Behind the swinging handle of a wide drawer goes a decorative plate that covers the wood round two fixing holes, 3.5 mm across and 37 mm apart. Through it pass the two metal eyes that carry the handle: each has a neck 2.7 mm wide along the line of the holes and 2.1 mm high, flaring higher just above the plate, and the handle turns 2.8 mm above the plate's face. The drawer front is 60 mm high, with the holes 40 mm up; 300 plates are needed a year, with no money for a press tool, and the pull on the handle does not load them.

With no press tool, a curved outline is cheapest cut by laser, from 1 mm copper sheet, then tumbled and darkened. The plate is 66 mm long, so it runs well past both holes.

Two slots, 3.2 x 2.6 mm, stand 37 mm apart. They pass the necks with about 0.25 mm to spare all round, while the flare above stays outside and holds the plate to the wood. Being oblong, they also keep the eyes square to the handle.

The outline has round ends of 4 mm radius, a pair of lobes with a notch in the middle, and waists about 6.3 mm high between. At the slots that leaves about 1.9 mm of copper above and below, wider than the sheet is thick, so the webs survive tumbling. A wavy line 0.3 mm deep is engraved between the eyes.

CAD program (CadQuery, mm):

```python
"""Long backplate."""

import math
import cadquery as cq

LONG_BAIL = {"span": 37, "drop": 17.5, "plate": 66}
PLATE_T, PLATE_END_R, PLATE_WAIST, PLATE_NOTCH, PLATE_LOBE = 1, 4, 3.2, 2.8, 4.5
VINE_R, VINE_WAVES, CHASE = 1.4, 4, 0.3
SLOT_W, SLOT_H, SLOT_R = 3.2, 2.6, 0.2  # in the backplates


def vine():
    line = cq.Workplane("XY", origin=(0, 0, PLATE_T))
    inner, outer = VINE_R - CHASE / 2, VINE_R + CHASE / 2
    for i in range(VINE_WAVES):
        def at(radius, angle):
            a = math.radians(angle * (-1) ** i)
            return (2 * i + 1) * VINE_R + radius * math.cos(a), radius * math.sin(a)

        line = (
            line.moveTo(*at(outer, 160))
            .threePointArc(at(outer, 90), at(outer, 20))
            .lineTo(*at(inner, 20))
            .threePointArc(at(inner, 90), at(inner, 160))
            .close()
        )
    return line.extrude(-CHASE).mirror("YZ", union=True)


b = LONG_BAIL

end = b["plate"] / 2 - PLATE_END_R
lobe = (PLATE_LOBE, PLATE_END_R)
plate = (
    cq.Workplane("XY")
    .moveTo(0, PLATE_NOTCH)
    .radiusArc(lobe, PLATE_END_R)
    .threePointArc((end / 2, PLATE_WAIST), (end, PLATE_END_R))
    .radiusArc((b["plate"] / 2, 0), PLATE_END_R)
    .lineTo(0, 0)
    .close()
    .extrude(PLATE_T)
    .mirror("XZ", union=True)
    .mirror("YZ", union=True)
)
slots = (
    cq.Workplane("XY")
    .rarray(b["span"], 1, 2, 1)
    .rect(SLOT_W, SLOT_H)
    .extrude(PLATE_T)
    .edges("|Z")
    .fillet(SLOT_R)
)

result = plate.cut(slots).cut(vine())
```
